When a robot's shoulder overruns, a horn on the fixed side hits a crash damper on the moving arm. Design the block that carries the damper.

It stands on a milled ledge in the iron arm, 32 mm wide and 90 long. Take the ledge's centre as datum. The damper is 50 mm in diameter with an M12 stud 14 long. Its foot must stand 48 mm from the datum along the ledge, and its axis 37 mm above it. It pushes along the ledge, towards the datum, with 120 kN.

A bearing ring comes within 31 mm of the centreline on one side, and on the other a flange hangs 69 mm above the ledge. The flange's edge is 31 mm from the centreline at the damper's end of the block and 17 mm at the other; between it and the bearing, the way is open from above. The block must not shift, because the stop angle depends on it. It sits in a closed, dry space. One per robot, 100 a year.

This is a short, heavily loaded lump, so it is sawn from 100 × 60 mm S355 flat bar and milled all over to 56 × 96 × 63 mm. That backs the whole 50 mm damper foot, stays 3 mm off the bearing and passes under the flange.

Screws alone would have to hold 120 kN by friction. A reamed 20 mm hole takes a hardened pin instead. The pin sees 120,000 / 314 = 380 MPa in shear, and with 30 mm of it in the block the hole bears 200 MPa.

The push acts 37 mm up and tips the block with 4.4 kNm about the ledge's far edge. Two M16 screws hold it down, 15 mm before the datum and 35 mm behind it. Their heads stand on top of the block, beside the flange and at least 7 mm off its edge. The front one takes about 72 kN, under half of what a class 12.9 screw bears. The damper's thread is 16 mm deep, so that its drill point ends just short of that screw's hole.

CAD program (FreeCAD, mm):

```python
"""A2 stop block."""

import FreeCAD as App
import Part
from FreeCAD import Vector

PITCH = {3: 0.5, 4: 0.7, 5: 0.8, 6: 1, 8: 1.25, 10: 1.5, 12: 1.75, 16: 2, 24: 3}
CLEAR = {3: 3.4, 4: 4.5, 5: 5.5, 6: 6.6, 8: 9, 10: 11, 12: 13.5, 16: 17.5, 24: 25}
BEARING_350_WIDTH = 45
SHIM = 2
STOP_PLATE_THICK = 20
A2_NEAR_SEAT = 252
BUFFER_STUD = (12, 14)
STOP_BLOCK, STOP_BLOCK_AT, STOP_SCREWS = (56, 96, 63), (301, 48, 272), [(0, -15), (0, 35)]
STOP_PIN = (20, 60)
STOP_PIN_AT = [(0, 10)]


def drilled(points, diameter, depth):
    """Through holes along Z, from the underside up."""
    return [Part.makeCylinder(diameter / 2, depth, Vector(x, y, 0)) for x, y in points]


def tapped(at, direction, size, depth):
    """A blind tapped hole. Threads are drawn at their major diameter."""
    core, extra = (size - PITCH[size]) / 2, 2 * PITCH[size]
    return [
        Part.makeCylinder(size / 2, depth, at, direction),
        Part.makeCylinder(core, depth + extra, at, direction),
        Part.makeCone(core, 0, 0.6 * core, at + direction * (depth + extra), direction),
    ]


STOP_DAMPER = (0, A2_NEAR_SEAT + BEARING_350_WIDTH + SHIM + STOP_PLATE_THICK / 2 - STOP_BLOCK_AT[2])  # on the block's end, in line with the horn


def stop_block_holes():
    _, long, high = STOP_BLOCK
    x, z = STOP_DAMPER
    return (drilled(STOP_SCREWS, CLEAR[16], high) + drilled(STOP_PIN_AT, STOP_PIN[0], high)
            + tapped(Vector(x, -long / 2, z), Vector(0, 1, 0), BUFFER_STUD[0], BUFFER_STUD[1] + 2))


wide, long, high = STOP_BLOCK
part = Part.makeBox(wide, long, high, Vector(-wide / 2, -long / 2, 0))
for hole in stop_block_holes():
    part = part.cut(hole)

result = part.removeSplitter()
Part.show(result)
```
